This is the leg of a cutting table for thick steel plate. Each table section stands on six legs, two under each of three long bearers.

The bearer above is a box section, 100 mm wide with 5 mm walls, its underside 310 mm above the floor. Below is a flat steel pad, 130 x 130 mm, whose top is 10 mm above the floor. Both neighbours are joined to the leg all round, so nothing may stay trapped inside it.

A fully loaded section weighs 44 kN. The middle bearer takes about five eighths of that, or 14 kN on each of its legs. Plates are set down by crane, not always gently, and hot slag falls around the legs.

Yearly need: 1080.

The gap between pad and bearer is 300 mm, and that is the leg's length. It is sawn square from 100 x 100 x 5 mm box section in S235 and welded at both ends.

Strength does not set the size: 14 kN on about 1870 mm2 is 7.5 MPa. The bearer does. A leg of the same width and wall stands right under the bearer's side walls, so a plate that lands hard pushes wall on wall, through the weld, and does not dent the bearer's underside. The bearer's lower edges are rounded to 6 mm, which leaves a groove above the leg's two side walls, open 6 mm at the outside. The weld there must fill it flush, since it carries the push. The width also keeps so short a leg stiff against sideways knocks.

The pad leaves 15 mm all round for the weld.

Welding closes the tube, and the air in it expands with the heat. One 6.5 mm hole, halfway up one side, lets it out.

The part in CadQuery (millimetres):

```python
"""Table leg. z = 0 is its lower end, on the pad, 10 mm above the floor."""

import cadquery as cq

BEARER = (100, 150)
BEARER_Z = 385
TUBE_WALL = 5
TUBE_R = 6
LEG = 100
PAD = (130, 10)
VENT = 6.5
LEG_L = BEARER_Z - BEARER[1] / 2 - PAD[1]


def rounded_bar(size, radius, length):
    return cq.Workplane("XY").rect(size, size).extrude(length).edges("|Z").fillet(radius)


leg = rounded_bar(LEG, TUBE_R, LEG_L).cut(
    rounded_bar(LEG - 2 * TUBE_WALL, TUBE_R - TUBE_WALL, LEG_L)
)
vent = (
    cq.Workplane("XZ", origin=(0, LEG / 2, LEG_L / 2))
    .circle(VENT / 2)
    .extrude(TUBE_WALL)
)

result = leg.cut(vent)
```
